Tray of a shallow tool drawer; four per trolley, 12,000 a year.

Datum: the drawer front's face and foot, and the drawer's middle.
- Front: 0.8 mm sheet, 67 mm high, to be joined to the tray. Its foot flange lies under the tray back to 22 mm; its top rim reaches 14 mm back and down to 63 mm.
- Slides: 12.7 mm thick a side in an opening of 577.2 mm, each with 4 mm rivets 46 and 376 mm back, 21 mm up.
- A lock bar stands 413 mm back.
- A catch at the right front corner passes through the side, 11 to 22 mm up and up to 5.1 mm back; outside the tray its head reaches 9.6 mm back. It is fitted from inside, 13 mm higher and 12 mm further back.
- A foam insert, 540 × 376 × 35 mm, drops in from above.
- The drawer below starts 3 mm under the foot.
- Load 200 N, spread. Hands reach in daily; oil; powder coated.

The slides leave 551.8 mm, so the tray is 551 mm wide; it is 398 mm deep, clear of the lock bar. The sheet is 0.8 mm DC01, punched on a turret and folded, which suits its many cut-outs.

Flat sheet this thin would sag onto the drawer below. Five beads, 30 mm wide and 2.4 mm high, run from front to back. Taken as a strip 398 mm long, the floor then sags about 1.5 mm under 200 N, at some 40 MPa.

The sides and back turn inward and down at the top, so hands meet a fold and not a cut edge. The rims leave 543 mm between them for the foam. They begin behind the front's own rim.

Tabs 18 mm wide turn in from the sides, for spot welds to the front and to the tray's back. A two-step opening in the right side lets the catch in and then guides its nose. The step's edge backs the catch up when someone tugs the shut drawer.

The model, in CadQuery:

```python
"""Shallow tray."""

import cadquery as cq

RIVET_HOLE = 4.3
PITCHES = [70, 70, 70, 70, 170, 170]
REVEAL = 3
FRONT_W = 570
FRONT_TOP = 14
TRAY_W, TRAY_D, TRAY_DROP, DRAWER_T, DRAWER_R, HEM, TRAY_TAB = 551, 398, 4.5, 0.8, 1.2, 8, 18
BEAD, BEAD_R, BEAD_H, BEAD_PITCH, BEADS, BEAD_Y = (30, 340), 10, 2.4, 92, 5, 205  # they keep the floor off the drawer below
HEIGHTS = [pitch - REVEAL for pitch in PITCHES]
TAB = (4, 11, 10)
BOLT_DROP = (43, 56)
BOLT_T = 4
NOSE_H = 11
HEAD_T = 8.5
BOLT_LIFT = 13
NOSE_DROP, WAY_IN_DROP = (BOLT_DROP[1] - NOSE_H, BOLT_DROP[1]), BOLT_DROP[0] - BOLT_LIFT - 1
PLAY = 0.25
SLIDE_DX = (35, 365)
SLIDE_BACK, SLIDE_Z = 11, 21  # on the drawer: behind its face and above its foot
SIDES = (-1, 1)


def strip(work, points, t, r):
    """Section of a sheet whose middle runs through points, bent square at inside radius r."""
    corner = r + t / 2
    at = None
    for way in (points, points[::-1]):  # up one face of the sheet and back along the other
        path = [cq.Vector(*p) for p in way]
        runs = [(b - a).normalized() for a, b in zip(path, path[1:])]
        left = [cq.Vector(-d.y, d.x) * (t / 2) for d in runs]
        first = path[0] + left[0]
        work = work.moveTo(first.x, first.y) if at is None else work.lineTo(first.x, first.y)
        at = first
        for i, p in enumerate(path[1:-1]):
            a = p - runs[i] * corner + left[i]
            b = p + runs[i + 1] * corner + left[i + 1]
            centre = p + (runs[i + 1] - runs[i]) * corner
            mid = centre + (p - centre).normalized() * (a - centre).Length
            if (a - at).Length > 1e-6:  # a hem's two bends meet with no flat between them
                work = work.lineTo(a.x, a.y)
            work = work.threePointArc((mid.x, mid.y), (b.x, b.y))
            at = b
        last = path[-1] + left[-1]
        work = work.lineTo(last.x, last.y)
        at = last
    return work.close()


def both_ways(half):
    """A half outline and its mirror image."""
    return [(-x, y) for x, y in reversed(half)] + half


def block(x, y, z):
    """A box between pairs of coordinates."""
    size = [abs(b - a) for a, b in (x, y, z)]
    return cq.Workplane(origin=(min(x), min(y), min(z))).box(*size, centered=False)


def nose_gap(h, x, run, way_in):
    """Two steps in a right side: the slot that the catch's nose runs in, and above it the nose's way in."""
    top = h - NOSE_DROP[0] + 1
    return [block((x, FRONT_W), (0, run), (h - NOSE_DROP[1] - 4, top)), block((x, FRONT_W), (0, way_in), (top, h - WAY_IN_DROP))]


def bead_places():
    return [((k - (BEADS - 1) / 2) * BEAD_PITCH, BEAD_Y) for k in range(BEADS)]


h = HEIGHTS[0]

t, m, bend = DRAWER_T, DRAWER_T / 2, DRAWER_R + DRAWER_T
x, floor, rim, fold = TRAY_W / 2 - m, t + m, h - TRAY_DROP - m, 2 * DRAWER_R + t
start, end, back, tab = t + bend, TRAY_D - fold - 1.5 * t, TRAY_D - m, TRAY_D - t - m - 0.05

# floor and hemmed sides
tray = strip(
    cq.Workplane("XZ").workplane(offset=-start),
    both_ways([(x, floor), (x, rim), (x - fold, rim), (x - fold, rim - HEM)]),
    t,
    DRAWER_R,
).extrude(start - end)

# hemmed back
tray = tray.union(
    strip(
        cq.Workplane("YZ"),
        [(end, floor), (back, floor), (back, rim), (back - fold, rim), (back - fold, rim - HEM)],
        t,
        DRAWER_R,
    ).extrude(x - fold - 1.5, both=True)
)

crest = rim + m - bend
tray = tray.cut(block((-TRAY_W, TRAY_W), (0, FRONT_TOP), (crest, h)))  # the hems begin behind the front's top flange
tray = tray.cut(block((m - x, x - m), (0, FRONT_TOP), (HEM, h)))

for y, top in ((t + m, crest), (tab, rim - HEM - 2)):  # tabs, turned in and spot welded to the front and to the tray's own back
    for s in SIDES:
        tray = tray.union(
            strip(
                cq.Workplane(origin=(0, 0, HEM)),
                [(s * x, TRAY_D / 2), (s * x, y), (s * (x - TRAY_TAB), y)],
                t,
                DRAWER_R,
            ).extrude(top - HEM)
        )

for gap in nose_gap(h, x - TRAY_TAB, t + BOLT_T + 3 * PLAY, HEAD_T + TAB[2] + 4.5):  # the slot's edge bears a tug on the shut drawer
    tray = tray.cut(gap)

bead = (
    cq.Workplane()
    .placeSketch(cq.Sketch().rect(BEAD[0] + 2 * BEAD_H, BEAD[1] + 2 * BEAD_H).vertices().fillet(BEAD_R + BEAD_H))
    .extrude(BEAD_H, taper=45)
)
for px, py in bead_places():
    tray = tray.union(bead.translate((px, py, 2 * t))).cut(bead.translate((px, py, t)))

rivet_holes = (
    cq.Workplane("YZ")
    .pushPoints([(SLIDE_BACK + y, SLIDE_Z) for y in SLIDE_DX])
    .circle(RIVET_HOLE / 2)
    .extrude(TRAY_W, both=True)
)
result = tray.cut(rivet_holes)
```
